This screw sets the stroke of a pipette's 12.69 mm² piston. Heights are from the top of its fixed nut, with the screw at 100 µL.
- Nut: stainless, thread 8 × 0.8 mm, 8 mm long. From here the screw goes 8 mm down and 0.8 mm up, to firm stops on the nut's faces. The 10 to 100 µL range takes 7.2 mm.
- Plunger rod: a 4 mm hexagon turns the screw and slides up to 11.8 mm through it.
- Stop plug: thread 6 × 0.75 mm, lower face at 21.5, with an O-ring above the thread that needs a 6.6 mm bore.
- Counter wheel: driven by a tab 1.95 mm wide, 3.3 mm from the axis, at 0.1 to 2.9. Its 8.6 mm bore runs on the screw at 8.6.
- Lock: jaws close on an 8 mm diameter at 24.5 to 26.5 and mustn't slip.
- The pipette's error limit is 0.8 µL. Build 50,000 a year.

Pitch error can't be calibrated out, so the thread is cut, not moulded. Plastic with 0.5% of shrinkage error would be 36 µm out over 7.2 mm, and 0.036 × 12.69 = 0.46 µL, over half the limit. Brass C360 turns and broaches cleanly and runs well in a stainless nut.

An 8.5 mm collar above the thread is the lower stop; a circlip in a groove at the bottom end is the upper one. The collar is 9 mm long, so the counter wheel's bore stays on it from 0 to 100 µL.

The wheel's tab runs in a slot 2 mm wide. Under the slot the bore is 5 mm, which leaves 0.7 mm of wall. The 6 mm thread starts 5 mm above the slot's end, because there it would leave only 0.2 mm.

The hexagon is broached in the lowest 12 mm only; the 5 mm bore above clears its corners. A fine straight knurl on the top 13 mm gives the jaws a grip at every setting.

The model, in build123d:

```python
"""Volume screw. Height 0 is its lower end, 10.5 mm below the top of the nut at 100 µL."""

from build123d import *

SUB = Mode.SUBTRACT
PITCH = 0.8
TURNS = 10
OVERRUN = 1
STROKE = PITCH * TURNS
BODY_Z = 169
SEAT_H = 17.5
DECK_H = 39
LEAD_D = 8
LEAD_NUT_L = 8
SCREW_L, SCREW_COLLAR_D, SCREW_COLLAR_AT, SCREW_COLLAR_L, SCREW_BORE, SCREW_HEX_L = 46, 8.5, 18.5, 9, 5, 12
SLOT_W, SLOT_L, SLOT_R, RELIEF_D, RELIEF_W = 2, 24, 3.2, 6.9, 1.5
CIRCLIP_SHAFT, CIRCLIP_GROOVE, CIRCLIP_T, CIRCLIP_GROOVE_W = 7, 6.7, 0.8, 0.9  # DIN 471
PLUG_D = 6
FINE = 0.75
TAPPED_L = 17
TAP_DRILLED_L = 19
GLAND_D = 6.6
GLAND_L = 6
HEX_AF = 4
HEX_PLAY = 0.2
CYLINDER_Z = BODY_Z + SEAT_H
DECK_Z = CYLINDER_Z + DECK_H
SCREW_Z = DECK_Z + STROKE - SCREW_COLLAR_AT
CIRCLIP_AT = DECK_Z - LEAD_NUT_L - OVERRUN * PITCH - CIRCLIP_T - SCREW_Z
LEAD_FROM = CIRCLIP_AT + CIRCLIP_GROOVE_W


def polygon(plane, *points):
    """A sketch through points (u, v), or (u, v, corner radius)."""
    with BuildSketch(plane) as sketch:
        Polygon(*[p[:2] for p in points], align=None)
        for p in points:
            if len(p) == 3:
                fillet(sketch.vertices().sort_by_distance((*p[:2], 0))[0], p[2])
    return sketch.sketch


def spin(*points, at=(0, 0), mode=Mode.ADD):
    """Revolves a profile of (radius, height) points about an upright axis."""
    return revolve(Pos(*at) * polygon(Plane.XZ, *points), Axis((*at, 0), (0, 0, 1)), mode=mode)


r, collar, low, high = LEAD_D / 2, SCREW_COLLAR_D / 2, SCREW_COLLAR_AT, SCREW_COLLAR_AT + SCREW_COLLAR_L
end, groove, gland = CIRCLIP_SHAFT / 2, CIRCLIP_GROOVE / 2, GLAND_D / 2
with BuildPart() as part:
    spin((0, 0), (end - 0.2, 0), (end, 0.2), (end, CIRCLIP_AT), (groove, CIRCLIP_AT), (groove, LEAD_FROM), (end, LEAD_FROM), (r, LEAD_FROM + r - end),
         (r, low - RELIEF_W), (RELIEF_D / 2, low - RELIEF_W), (RELIEF_D / 2, low), (collar, low), (collar, high), (r, high),
         (r, SCREW_L - 0.2), (r - 0.2, SCREW_L), (gland + 0.2, SCREW_L), (gland, SCREW_L - 0.2), (gland, SCREW_L - GLAND_L), (PLUG_D / 2, SCREW_L - GLAND_L - 0.2),
         (PLUG_D / 2, SCREW_L - TAPPED_L), ((PLUG_D - FINE) / 2, SCREW_L - TAPPED_L), ((PLUG_D - FINE) / 2, SCREW_L - TAP_DRILLED_L),
         (SCREW_BORE / 2, SCREW_L - TAP_DRILLED_L - 0.1), (SCREW_BORE / 2, SCREW_HEX_L), (0, SCREW_HEX_L - 1.5))
    with BuildSketch():
        RegularPolygon((HEX_AF + HEX_PLAY) / 2, 6, major_radius=False)
    extrude(amount=SCREW_HEX_L, mode=SUB)
    with BuildSketch(Plane.YZ.offset(SLOT_R)):
        SlotOverall(2 * SLOT_L, SLOT_W, rotation=90)
    extrude(amount=2, mode=SUB)

result = part.part
```
